This cross member joins a front and a rear post in the frame of a metal printer. It helps to carry the process chamber, and a dust cyclone hangs on it. Distances run rearward from the front post's inner face.
- The posts are 80 mm square tubes, 1,220 mm apart inside.
- At 900 mm, an 80 mm square bearer meets the right side, with its top level with this part's. It brings a quarter of the process unit and payload: 2,200 kg x 9.81 / 4 = 5.4 kN.
- The cyclone's bracket, 6 mm thick, lies on top. Its two M8 screws stand on the centreline at 266 and 346 mm.
- Allow 20 kg for the cyclone and its pipes, 235 mm left of the centreline.
- Cable mounts are bonded to the top and left side.
- One per machine, 40 a year.

The chamber's bearer sets the section, not the cyclone. Its 5.4 kN, 900 mm from one end and 320 mm from the other, bends the member by 5.4 x 0.9 x 0.32 / 1.22 = 1.3 kN m. Square tube of 80 x 80 x 4 mm has a section modulus of about 28 cm³, so the stress is about 45 MPa. The same width as the posts and bearer keeps the faces flush. The flats are only 64 mm wide, so at each joint two of the four walls land on the other tube's rounded corners, and the weld there has to fill the groove.

It is S235 hollow section, sawn square to 1,220 mm and powder coated with the frame.

The two M8 holes are tapped straight into the top wall, because no loose nut can be held inside a closed tube. The cyclone tips its bracket over the tube's left edge, where the flat ends 32 mm from the screws: 196 N x 203 / 32 = 1.2 kN. The 4 mm wall gives each screw about three turns of thread, enough even if one carries it all.

CAD program (build123d, mm):

```python
"""Cyclone member. The origin is the tube's middle, 610 mm behind the front post's inner face; x runs rearward, y to the left, z up."""

import math
from dataclasses import dataclass, replace
from build123d import *

X, Y, Z = Vector(1, 0, 0), Vector(0, 1, 0), Vector(0, 0, 1)
DEPTH = 1500
SEAM_L = -720
SEAM_R = 570
INSET = 60
TUBE = 80
TUBE_WALL = 4
POST_Y = (INSET + TUBE / 2, DEPTH - INSET - TUBE / 2)
PAD = (70, 44, 20)
BED_X, BED_Y, BED_Z = (SEAM_L + SEAM_R) / 2, 560, 1750
FLOOR_T = 30
GAS_X = -880
CYCLONE_Y = -64
PITCH = {3: 0.5, 4: 0.7, 5: 0.8, 6: 1, 8: 1.25, 10: 1.5, 12: 1.75, 16: 2, 20: 2.5}
BUTTON = "ISO7380"
BED = Pos(BED_X, BED_Y, BED_Z)
CUT = Mode.SUBTRACT
SKETCH_PLANES = {"x": (Plane.YZ, X), "y": (Plane.XZ, Y), "z": (Plane.XY, Z)}


def about(middle, size):
    return middle - size / 2, middle + size / 2


def facing(point, up, along=None):
    """The place at point whose z runs along up."""
    return Plane(origin=point, x_dir=along or (Y if abs(up.X) > 0.5 else X), z_dir=up).location


def across(axis, span):
    """The sketch plane where span starts; its two coordinates are the other axes in the order x, y, z."""
    plane, way = SKETCH_PLANES[axis]
    return Plane(origin=way * min(span), x_dir=plane.x_dir, z_dir=plane.z_dir)


def push(sketch, axis, span, mode):
    extrude(sketch.sketch, amount=max(span) - min(span), dir=SKETCH_PLANES[axis][1], mode=mode)


def rounded(outline):
    """Sketches an outline of (u, v) or (u, v, corner radius)."""
    with BuildSketch() as sketch:
        Polygon(*[p[:2] for p in outline], align=None)
        for radius in sorted({p[2] for p in outline if len(p) > 2}):
            spots = [p[:2] for p in outline if p[2:] == (radius,)]
            fillet([v for v in sketch.vertices() if any(math.dist((v.X, v.Y), s) < 1e-4 for s in spots)], radius)
    return sketch.sketch


def prism(axis, span, outline, mode=Mode.ADD):
    with BuildSketch(across(axis, span)) as sketch:
        add(rounded(outline))
    push(sketch, axis, span, mode)


def pad(axis, span, size, at=((0, 0),), r=0, mode=Mode.ADD):
    """Extrudes rectangles, with round corners if r is given."""
    with BuildSketch(across(axis, span)) as sketch:
        with Locations(*at):
            if r:
                RectangleRounded(*size, r)
            else:
                Rectangle(*size)
    push(sketch, axis, span, mode)


def window(axis, span, size, at=((0, 0),), r=0):
    pad(axis, span, size, at, r, CUT)


def box_tube(length, w, h, wall, mitres=()):
    """Hollow section along x, about its middle. A mitred end (-1, 1) is long on the -y side."""
    pad("x", about(0, length), (w, h), r=2 * wall)
    window("x", about(0, length), (w - 2 * wall, h - 2 * wall), r=wall)
    for end in mitres:
        prism("z", about(0, h), [(end * length / 2, -w / 2), (end * length / 2, w / 2), (end * (length / 2 - w), w / 2)], CUT)


@dataclass
class Screws:
    """Like screws: each place lies under a head, z toward the head; grip is what it clamps, sunk its counterbore."""

    standard: str
    d: int
    length: int
    grip: float
    places: list
    sunk: float = 0

    def only(self, *numbers):
        return replace(self, places=[self.places[k] for k in numbers])


def spots(datums, up, points):
    return [datum * facing(point, up) for datum in datums for point in points]


def screw_holes(screws, copies, d, span):
    """Holes along each screw that passes the piece in hand, wherever its copies stand."""
    room, holes = Compound(solids()).bounding_box(optimal=False), {}
    for place in (copy.inverse() * screw for copy in copies for screw in screws.places):
        hole = place * Pos(0, 0, sum(span) / 2)
        ends = [(place * Pos(0, 0, z)).position for z in span]
        if all(max(a, b) > lo + 0.01 and min(a, b) < hi - 0.01 for a, b, lo, hi in zip(*ends, room.min, room.max)):
            holes[tuple(round(c, 2) for c in hole.position)] = hole
    with Locations(*holes.values()):
        Cylinder(d / 2, span[1] - span[0], mode=CUT)


def tapped(screws, *copies):
    screw_holes(screws, copies, screws.d, (-screws.length - math.ceil(3.5 * PITCH[screws.d]), -screws.grip))


CROSS_L = POST_Y[1] - POST_Y[0] - TUBE
BEARER_TOP = BED_Z - FLOOR_T - PAD[2]


def crosswise(x, top, height=TUBE):
    return Pos(x, DEPTH / 2, top - height / 2) * Rot(0, 0, 90)


CYCLONE_MEMBER = crosswise(SEAM_L, BEARER_TOP)
CYCLONE = BED * Pos(GAS_X, CYCLONE_Y, 0)
BRACKET_Z = (BEARER_TOP - BED_Z, BEARER_TOP - BED_Z + 6)
CYCLONE_SCREWS = Screws(BUTTON, 8, 16, 6, spots([CYCLONE], Z, [(SEAM_L - BED_X - GAS_X, y, BRACKET_Z[1]) for y in (-90, -10)]))


def numbers(vector):
    return [round(c, 3) + 0.0 for c in vector]


with BuildPart() as member:
    box_tube(CROSS_L, TUBE, TUBE, TUBE_WALL)
    tapped(CYCLONE_SCREWS, CYCLONE_MEMBER)

result = member.part
```
